Four steering shafts leave a buoy's hull through this ring. Distances are from the hull's axis, heights from the ring's middle, angles from the first shaft.

- Height 60 mm, clamped between two plates with centring lips 203.9 mm across and 5 mm high. Both joints must keep out the sea to 20 m.
- Shafts at 0, 90, 180 and 270 degrees, height 0. Each comes in a cartridge 47.95 mm across, whose O-ring lies between 108 and 111.6 mm out.
- Each cartridge has a flange 54 mm square, seating 117 mm out, with four M4 screws at ±21 mm both ways.
- A 4 mm dowel stands 6 mm out of the lower plate at 114.5 mm and 45 degrees. It sets the ring's angle.
- Tie rods outside leave a 250 mm circle.
- A snagged rope may pull with 200 N, 610 mm out.
- Sea water, oil. Two a year.

The cartridges decide the wall. Their O-rings need a full round bore about them, so the ring is 20 mm thick: 244 mm outside, 204 mm inside. From the flange's seat to the inner wall that gives 15 mm of bore, with the O-ring well inside it.

I turn the ring from 6061 tube, then mill four flats 117 mm out and bore a 48 mm port in each. The chamfered mouths let the O-rings slide in uncut. Each end has a rebate 2.7 mm deep for a 3.53 mm O-ring round the plate's lip. Between rebate and port 3.3 mm of metal remains. The thinnest place is at a port's mouth, with 2.9 mm between the chamfer and a screw's thread.

The rope's pull gives 200 × 493 mm = 99 N m at a flange. Over 42 mm, two screws share it at 1.2 kN each. The M4 threads are 9.5 mm deep and blind, so none leads water inside.

One dowel hole in the lower face keeps the ports square to the drive. Black paint goes on last, with the ports, inner wall, rebates, end faces, threads and dowel hole masked: a coat of 0.05 mm would close a port by 0.1 mm, and a cartridge has only 0.05 mm of play.

The part in CadQuery (millimetres):

```python
"""Fin ring."""

import math
import cadquery as cq


def polar(r, angle):
    return r * math.cos(math.radians(angle)), r * math.sin(math.radians(angle))


PITCH = {2.5: 0.45, 3: 0.5, 4: 0.7, 5: 0.8, 6: 1, 8: 1.25, 10: 1.5, 12: 1.75}
CORE = {2.5: 2.05, 3: 2.5, 4: 3.3, 5: 4.2, 6: 5, 8: 6.8, 10: 8.5}  # tap drills
EDGE, LEAD_IN = 0.5, 0.8
GLAND = {1.78: (1.3, 2.4), 2.62: (2, 3.6), 3.53: (2.7, 4.8), 5.33: (4.3, 7.1)}  # O-ring cord: depth and width of its static groove (ISO 3601-2)
QUARTERS = (0, 90, 180, 270)
RING_H = 60
FIN_TURN = 45
RING_D = 244
FIN_RING_BORE = 204
RING_DOWEL_AT = [polar(114.5, 90)]  # as the lower plate counts angles, with the first shaft at FIN_TURN
CARTRIDGE_D = 48
CARTRIDGE_FLAT = 117
CARTRIDGE_THREAD = 9.5
CARTRIDGE_SCREW_AT = [(x, y) for x in (-21, 21) for y in (-21, 21)]
DOWEL_D = 4
DOWEL_HOLE = 7


def radial(angle, r, z):
    """A place on the side of a round piece: its z points outward, its x down."""
    return cq.Workplane(cq.Plane(origin=(*polar(r, angle), z), xDir=(0, 0, -1), normal=(*polar(1, angle), 0)))


def tapped(body, d, depth, points):
    """Blind threads; the tap drill goes two pitches deeper."""
    return body.pushPoints(points).cboreHole(CORE[d], d, depth, depth=depth + 2 * PITCH[d])


def stack_section(bore):
    """A black ring, with a rebate for an O-ring in each end."""
    deep, wide = GLAND[3.53]
    top, outer, inner = RING_H / 2, RING_D / 2, bore / 2
    rebate, floor, ease = inner + wide, top - deep, 0.3
    return cq.Workplane("XZ").polyline([
        (outer - EDGE, -top), (outer, -top + EDGE),
        (outer, top - EDGE), (outer - EDGE, top),
        (rebate, top), (rebate, floor),
        (inner + ease, floor), (inner, floor - ease),
        (inner, -floor + ease), (inner + ease, -floor),
        (rebate, -floor), (rebate, -top),
    ]).close()


ring = (
    stack_section(FIN_RING_BORE)
    .revolve(360, (0, 0, 0), (0, 1, 0))
    .intersect(cq.Workplane("XY").box(2 * CARTRIDGE_FLAT, 2 * CARTRIDGE_FLAT, RING_H + 2))
)
for angle in QUARTERS:
    ring = (
        ring.copyWorkplane(radial(angle, CARTRIDGE_FLAT, 0))
        .pushPoints([(0, 0)])
        .cskHole(CARTRIDGE_D, CARTRIDGE_D + 2 * LEAD_IN, 90, depth=22)
    )
    ring = tapped(ring, 4, CARTRIDGE_THREAD, CARTRIDGE_SCREW_AT)

underside = cq.Workplane("XY").transformed(offset=(0, 0, -RING_H / 2), rotate=(0, 0, -FIN_TURN))
ring = ring.copyWorkplane(underside).pushPoints(RING_DOWEL_AT).circle(DOWEL_D / 2).cutBlind(DOWEL_HOLE)

result = ring
```
